A small circuit board on the outside of a drone's leg housing needs protection from knocks, grass and sun. Full sealing isn't asked for.

Datum is the centre of the board's underside, which stands 2 mm off the housing. The board is 44 x 18 x 1.2 mm, held by M2 x 10 screws at (-12.5, -5.5) and (12.5, 5.5) that should hold the cover too, with about 3.5 mm left for the housing's threads.

At each end a servo plug goes in lengthways: at y -4.4 on the -x end, at y 4.4 on the +x end. Plugs are 7.9 mm wide and 2.5 mm high, lie on the board, and have a key 1 x 0.8 mm on the side nearer the board's long edge. Beside each, a soldered two-core lead leaves 3 mm above the datum: cores of 1.6 mm at y 4.4 on the -x end, of 1.2 mm at y -4.4 on the other. A tug must not reach the solder.

200 a year, no injection mould.

At 200 a year without a mould, I print it, in ASA because it stands sunlight. It prints roof down, so walls and bosses grow upward without support.

The box is 52 x 21.6 mm and clears the board by 1 mm at the ends and 0.6 mm at the sides. Two 5 mm bosses reach from the roof down to the board, so the two M2 screws clamp cover and board together. The roof's top is 6.4 mm above the datum, which leaves 3.6 mm of screw for the housing.

Each end wall is 3 mm thick and has a port with 0.25 mm of play, notched for the key, so a plug can't go in the wrong way round. Beside it, a slot 0.1 mm narrower than the two cores steadies the soldered lead. For the thicker lead the wall runs on in a 10 mm tail, which makes 13 mm of grip; the thinner one has only the wall's 3 mm.

The slots alone don't keep a tug off the solder: a printed slot is easily 0.2 mm out, which can use up the whole 0.1 mm of squeeze. So each soldered lead is also tied to the housing beyond the cover, with a 2.5 mm cable tie drawn tight and a little slack left between tie and board. A tug on the lead then ends at the tie. The ties go round bars of the housing, so the cover needs no shape for them.

The slots are open toward the housing, so the cover drops over leads already soldered.

The part in FreeCAD (millimetres):

```python
"""Board cover. z = 0 is the board's underside. Each end wall has a keyed port, out of which a servo's plug stands 10, and a slot that steadies a soldered lead.
A cable tie round the housing takes the lead's tugs."""

import math
import FreeCAD as App
import Part
from FreeCAD import Vector

BOARD = (44, 18, 1.2)
BOARD_RISE = 2
BOARD_SCREWS = [(-12.5, -5.5), (12.5, 5.5)]
COVER, COVER_WALL, COVER_END, COVER_ROOF, COVER_TAIL, BOARD_BOSS_D = (52, 21.6, 8.4), 1.2, 3, 1.8, 10, 5
HEADER_Y = 4.4
SUPPLY_D = 1.6
CORE_D = 1.2
GRIP_Z, PORT_PLAY = 3, 0.25
PLUG_BODY, PLUG_KEY = (14, 7.9, 2.5), (1, 0.8)  # Futaba J servo plug, with its key on the signal side


def block(x0, x1, y0, y1, z0, z1):
    x0, x1 = sorted((x0, x1))
    y0, y1 = sorted((y0, y1))
    return Part.makeBox(x1 - x0, y1 - y0, z1 - z0, Vector(x0, y0, z0))


length, width, height = COVER
foot, roof, end, room = 0.2 - BOARD_RISE, height - BOARD_RISE, length / 2, width / 2 - COVER_WALL
port = PLUG_BODY[1] / 2 + PORT_PLAY

piece = block(-end - COVER_TAIL, end, -width / 2, width / 2, foot, roof)
top_edges = [
    e for e in piece.Edges
    if abs(e.CenterOfMass.z - roof) < 1e-4 and abs(abs(e.CenterOfMass.y) - width / 2) < 1e-4
]
piece = piece.makeChamfer(0.8, top_edges)
piece = piece.cut(block(-length, -end, -width, HEADER_Y - 2 * SUPPLY_D, foot, roof))
piece = piece.cut(block(COVER_END - end, end - COVER_END, -room, room, foot, roof - COVER_ROOF))

for x, y in BOARD_SCREWS:
    boss = Part.makeCylinder(BOARD_BOSS_D / 2, roof - BOARD[2], Vector(x, y, BOARD[2]))
    web = block(x - 1.5, x + 1.5, y, math.copysign(room, y), BOARD[2], roof)
    piece = piece.fuse(boss).fuse(web).removeSplitter()
    piece = piece.cut(Part.makeCylinder(2.4 / 2, roof, Vector(x, y, 0)))

for way, core in ((-1, SUPPLY_D), (1, CORE_D)):
    wall = way * (end - COVER_END), way * length
    piece = piece.cut(block(*wall, way * HEADER_Y - port, way * HEADER_Y + port, foot, BOARD[2] + PLUG_BODY[2] + PORT_PLAY))
    piece = piece.cut(block(*wall, way * HEADER_Y, way * room, foot, BOARD[2] + PLUG_KEY[1] + PORT_PLAY))
    piece = piece.cut(block(*wall, -way * HEADER_Y - core + 0.05, -way * HEADER_Y + core - 0.05, foot, GRIP_Z + core / 2))

result = piece.removeSplitter()
Part.show(result)
```
